This end cap joins a stepper motor to its machine and carries the front bearing. Depths run back from the machine's face: the bearing, 40 × 12 mm with a shield 34.4 mm across, starts at 6 mm, and the stator stack, with a 50.16 mm bore, at 21.5 mm. The stack is 85 mm square, its corners cut back to 29 mm from the centrelines; the winding and its insulator fill radii 26.4 to 39.2 mm from 8.5 mm depth. The machine has a 60 mm H7 recess, 3 mm deep, and four M6 screws on a 69.6 mm square. Four M4 tie screws, 2 kN each, stand at (38.5, 25) mm and every 90° on; washers (8 mm wide) and heads stack 3.1 mm high and must stay below the face. The bearing brings 286 N radially and 190 N forward, and a 0.08 mm air gap depends on its centring. 20,000 a year.

The air gap decides the machining: joint face, 40.01 mm bearing seat and a spigot of 50.14 mm, 2 mm long, are turned in one chucking. Most of the rest can stay as cast, so I die-cast the cap in A380, parted behind the flange, with 1.2° draft outside and 2° inside.

The flange is 9 mm thick. Notches 4.5 mm deep and open to the edge sink the tie screws' heads 1.4 mm below the face; behind them the lobes are solid round the screws, down to the stack. The front opening narrows from 35.6 mm to about 34.8 mm at the bearing, so the lip takes the forward push on the outer ring and misses the shield. A ring-shaped cavity, 17.5 mm deep, clears the winding and leaves a 4 mm front wall. Small pockets core out the lobes that hold no screw. The flange face and the 2 mm high pilot are turned true to the bearing seat.

CAD program (CadQuery, mm):

```python
"""Front cap. z = 0 is the machine's face and z points forward, so a depth d lies at z = -d."""

import math
import cadquery as cq

FRAME = 85
FRONT_L = 21.5
FLANGE_T = 9
FLANGE_R = 5
RECESS = 29  # from the middle to the wall of a corner recess
RECESS_R = 7
LOBE_R = 4
MOUNT_PITCH = 69.6  # NEMA 34 hole pattern
MOUNT_D = 6.5
MOUNT_SINK_D = 8.4
PILOT_D = 60  # h7 pilot of the 85 mm motor flange
PILOT_H = 2
OPENING_D = 35.6
TIE_OUT, TIE_ALONG = FRAME / 2 - LOBE_R, RECESS - LOBE_R  # a tie screw stands in the middle of its lobe
TIE_HOLE_D = 4.5
NOTCH_W = 10
NOTCH_DEPTH = 4.5
STOCK = 0.5  # on faces that are turned
DRAFT_OUT = 1.2
DRAFT_IN = 2
DRAFT_SHORT = 3  # on the front opening and notches
CAST_R = 1.5
SMALL_R = 1  # on the floors of small pockets
CAVITY_D = 80  # room for the end turns
FRONT_WALL = 4
SPIGOT_H = 2  # each hub pilots in the stator's honed bore
SPIGOT_PLAY = 0.02
LEAD_IN = 0.5
EDGE_BREAK = 0.3
LOBE_POCKET_W, LOBE_POCKET_R = 6, 44  # cores out the lobes that take no screw
ROTOR_D = 50  # ground on the shaft's centres once the glue has set
AIR_GAP = 0.08
BORE_D = ROTOR_D + 2 * AIR_GAP  # honed through the varnished stack
HUB_R = BORE_D / 2 + 0.4  # as cast, at the joint face
BEARING_D = 40
HOUSING_D = BEARING_D + 0.01  # H7 seat, in which the outer ring slides
FRONT_BEARING = 6  # depth of its front face
TIE_HOLES = [(TIE_OUT, TIE_ALONG), (-TIE_ALONG, TIE_OUT), (-TIE_OUT, -TIE_ALONG), (TIE_ALONG, -TIE_OUT)]
MOUNT_HOLES = [(x * MOUNT_PITCH / 2, y * MOUNT_PITCH / 2) for x, y in ((1, 1), (-1, 1), (-1, -1), (1, -1))]


def slope(degrees):
    return math.tan(math.radians(degrees))


def body_outline(z, inset=0):
    """The square with recessed corners that the stack and both caps share."""
    frame, recess = FRAME - 2 * inset, RECESS - inset
    reach = RECESS + 1
    return (
        cq.Sketch()
        .rect(frame, 2 * recess)
        .rect(2 * recess, frame)
        .clean()
        .vertices(cq.selectors.BoxSelector((-reach, -reach, -1), (reach, reach, 1)))
        .fillet(RECESS_R + inset)
        .reset()
        .vertices(">X or <X or >Y or <Y")
        .fillet(LOBE_R - inset)
        .reset()
        .moved(cq.Location((0, 0, z)))
    )


def coil_cavity(depth):
    """The cored ring round the cap's hub, drawn with x as the radius and y as the depth from the joint face."""
    rim, lean = CAVITY_D / 2, slope(DRAFT_IN)
    return (
        cq.Workplane("XZ", origin=(0, 0, -FRONT_L))
        .polyline([
            (HUB_R, -STOCK),
            (rim + STOCK * lean, -STOCK),
            (rim - depth * lean, depth),
            (HUB_R + (depth + STOCK) * lean, depth),
        ])
        .close()
        .revolve(360, (0, 0, 0), (0, 1, 0))
        .faces(">Z")
        .edges()
        .fillet(CAST_R)
    )


def lobe_pockets(depth):
    """A pocket in each free lobe."""
    return (
        cq.Workplane("XY", origin=(0, 0, -FRONT_L - STOCK))
        .polarArray(CAVITY_D / 2, math.degrees(math.atan2(-TIE_ALONG, TIE_OUT)), 360, 4)
        .slot2D(2 * (LOBE_POCKET_R - CAVITY_D / 2) + LOBE_POCKET_W, LOBE_POCKET_W)
        .extrude(depth, taper=DRAFT_IN)
        .faces(">Z")
        .edges()
        .fillet(SMALL_R)
    )


flange = (
    cq.Workplane("XY", origin=(0, 0, -FLANGE_T))
    .placeSketch(cq.Sketch().rect(FRAME, FRAME).vertices().fillet(FLANGE_R).reset())
    .extrude(FLANGE_T, taper=DRAFT_OUT)
)
body = (
    cq.Workplane("XY")
    .placeSketch(
        body_outline(-FLANGE_T),
        body_outline(-FRONT_L, (FRONT_L - FLANGE_T) * slope(DRAFT_OUT)),
    )
    .loft(ruled=True)
)
pilot = cq.Workplane("XY").circle(PILOT_D / 2).extrude(PILOT_H).faces(">Z").edges().chamfer(EDGE_BREAK)
spigot = (
    cq.Workplane("XY", origin=(0, 0, -FRONT_L - SPIGOT_H))
    .circle((BORE_D - SPIGOT_PLAY) / 2)
    .extrude(SPIGOT_H)
    .faces("<Z")
    .edges()
    .chamfer(LEAD_IN)
)

# H7 seat for the 6203
seat = (
    cq.Workplane("XY", origin=(0, 0, -FRONT_L - SPIGOT_H))
    .circle(HOUSING_D / 2)
    .extrude(SPIGOT_H + FRONT_L - FRONT_BEARING)
)

# opening in front of the bearing
opening = (
    cq.Workplane("XY", origin=(0, 0, PILOT_H))
    .circle(OPENING_D / 2)
    .extrude(-(PILOT_H + FRONT_BEARING + STOCK), taper=DRAFT_SHORT)
)

# notches for the screw heads
notch_out = TIE_OUT + NOTCH_W / 2
notches = (
    cq.Workplane("XY", origin=(0, 0, STOCK))
    .pushPoints([(notch_out, TIE_ALONG), (-notch_out, -TIE_ALONG)])
    .slot2D(2 * NOTCH_W, NOTCH_W)
    .pushPoints([(-TIE_ALONG, notch_out), (TIE_ALONG, -notch_out)])
    .slot2D(2 * NOTCH_W, NOTCH_W, 90)
    .extrude(-(NOTCH_DEPTH + STOCK), taper=DRAFT_SHORT)
)

cap = (
    flange.union(body)
    .union(pilot)
    .union(spigot)
    .cut(coil_cavity(FRONT_L - FRONT_WALL))
    .cut(lobe_pockets(FRONT_L - FRONT_WALL))
    .cut(seat)
    .faces("<Z")
    .edges(cq.selectors.RadiusNthSelector(0))
    .chamfer(LEAD_IN)
    .cut(opening)
    .cut(notches)
)

result = (
    cap.copyWorkplane(cq.Workplane("XY"))
    .pushPoints(MOUNT_HOLES)
    .cskHole(MOUNT_D, MOUNT_SINK_D, 90)
    .pushPoints(TIE_HOLES)
    .hole(TIE_HOLE_D)
)
```
